- The on-off control a child slides with a finger, at the waist of a toy robot. It must be easy to spot and must not come out.
- Datum: distance outward from the robot's middle plane; height from the knob's centre when off.
- Torso wall: 31.3 to 33.0 out, split through the slot by the seam between two shells.
- Slot: 4.8 mm wide, from 2.6 below to 4.6 above.
- Slide switch behind: face 28.6 out, slider 2 × 2 mm, reaching 32.6 out.
- Travel: 2 mm upwards for on.
- 100,000 a year.

Red ABS makes the control easy to find without paint, and injection moulding forms it in one piece.

An 8 × 12 mm plate, 1.1 mm thick, lies behind the wall with 0.2 mm of play. It is wider than the 4.8 mm slot, so the knob is trapped once the shells close and needs no fastener. The plate is 12 mm high because it has to cover the slot at both ends of the 2 mm travel; 1.4 mm of overlap remains at the worse end.

The knob itself is 4.4 mm square at its root, tapers by 1° for release and stands 3.3 mm proud of the wall for a fingertip. A 2.2 mm square socket, 3 mm deep, fits over the slider and covers 2.6 mm of its length. That leaves 1.1 mm of wall round the socket, the same as the plate; the tip beyond it is solid. The switch's own ends stop the travel.

The model, in CadQuery:

```python
"""Switch knob. Along z from the back of its plate; y is the way it slides."""

import cadquery as cq

DRAFT = 1.0
PLAY = 0.2
KNOB = 4.4
KNOB_OUT = 36.3
KNOB_PLATE = (8, 12, 1.1)
KNOB_BACK = 30
SWITCH_X = 28.6
SLIDER = 2
SLIDER_OUT = 4

wide, high, thick = KNOB_PLATE
plate = cq.Workplane("XY").rect(wide, high).extrude(thick).edges("|Z").fillet(1)
grip = cq.Workplane("XY").rect(KNOB, KNOB).extrude(KNOB_OUT - KNOB_BACK, taper=DRAFT)
pocket = (
    cq.Workplane("XY")
    .rect(SLIDER + PLAY, SLIDER + PLAY)
    .extrude(SWITCH_X + SLIDER_OUT + 2 * PLAY - KNOB_BACK)
)
knob = plate.union(grip).cut(pocket)

result = knob
```
